Each vertical probe hangs on a rack and a pinion of 5 mm radius, driven through a shaft coupling. It weighs 1 N and would sink when power fails. We want about twice that as steady friction at the coupling, and this is the rubbing part.

From the coupling's flat end face, 12 mm across, there are 2.5 mm to a fixed bracket. A 3 mm motor shaft passes through the middle. A wave spring, 10 mm outside and 7 inside, rests on the bracket; at 1.5 mm height it presses with 14 N. It has nothing else to centre it.

The coupling turns at up to 60 rad/s, without lubricant, for the life of the machine. Eight a machine, 1,600 a year.

Twice the probe's weight at a 5 mm radius is 10 N·mm. With 14 N of spring force and a friction of about 0.2, the rubbing face needs a mean radius of 10/(0.2 × 14) = 3.6 mm. A ring from 3.1 to 10 mm diameter gives just that.

I choose acetal because it runs dry on metal without grabbing. The pressure is only 0.2 MPa and the speed 0.2 m/s. The friction value still has to be tested.

The flange is 1 mm thick, which leaves the spring its 1.5 mm. A spigot of 6.8 mm, 1 mm high, sits inside the spring and centres it, and ends 0.5 mm short of the bracket. The bore clears the shaft by 0.1 mm. The piece is turned, drilled and parted off bar in one go.

The part in OpenSCAD (millimetres):

```openscad
// Drag washer.
// Its spigot centres the wave spring.

$fn = 96;

DRAG_D = 10;
DRAG_BORE = 3.1;
DRAG_WASHER = 1;
DRAG_SPIGOT = [6.8, 1];

// A body of revolution about z, from [diameter, z] corners.
module turned(profile) {
    rotate_extrude()
        polygon([for (p = profile) [p[0] / 2, p[1]]]);
}

module drag_washer() {
    d = DRAG_SPIGOT[0];
    spigot = DRAG_SPIGOT[1];
    turned([
        [DRAG_BORE, 0],
        [DRAG_D, 0],
        [DRAG_D, DRAG_WASHER],
        [d, DRAG_WASHER],
        [d, DRAG_WASHER + spigot],
        [DRAG_BORE, DRAG_WASHER + spigot]
    ]);
}

drag_washer();
```
